A tray with a drone's tank and battery hangs below the body on four long M5 screws, each tightened to 4 kN, and something round each screw must hold the tray at its distance and keep it from swaying. Taking the tray's upper face as datum, the clamp above begins at 77.5 mm and gives a flat seat 16 mm wide. A sideways jolt puts 40 N on each of the four places; 800 pieces are needed a year, in reach of spray.

The screw alone would bend under the side load. A sleeve squeezed between tray and clamp makes a stiff column, as long as its ends stay shut.

Tube of 10 mm with a 2 mm wall has 50 mm² of end face, so 4 kN gives 80 MPa, well within 6061-T6. The side load bends each end with 40 × 77.5 / 2 = 1.6 N m. The preload keeps the joint closed up to 4 kN × 1.7 mm = 6.8 N m, where 1.7 mm is the core radius of this ring. The 6 mm bore lets the M5 screw pass freely.

The length is 77.5 mm, and all four must match or the tray twists. They are sawn square against one stop. The ends are plain, since both seats are flat and wider than the tube. Tumbling removes the burrs, and anodising protects the surface.

The part in build123d (millimetres):

```python
"""Hanger sleeve."""

from build123d import *

UP = (Align.CENTER, Align.CENTER, Align.MIN)
HOOP_Z = 401
CLAMP_DEPTH = 20
TANK_DECK = 294
TANK_INSERT_H = 7
HANGER_D = 10
HANGER_WALL = 2
TRAY_T = 2.5
TRAY_Z = TANK_DECK + TANK_INSERT_H
HANGER_L = HOOP_Z - CLAMP_DEPTH - TRAY_Z - TRAY_T
bore = HANGER_D - 2 * HANGER_WALL
outside = HANGER_D
height = HANGER_L

with BuildPart() as part:
    Cylinder(outside / 2, height, align=UP)
    Hole(bore / 2)

result = part.part
```
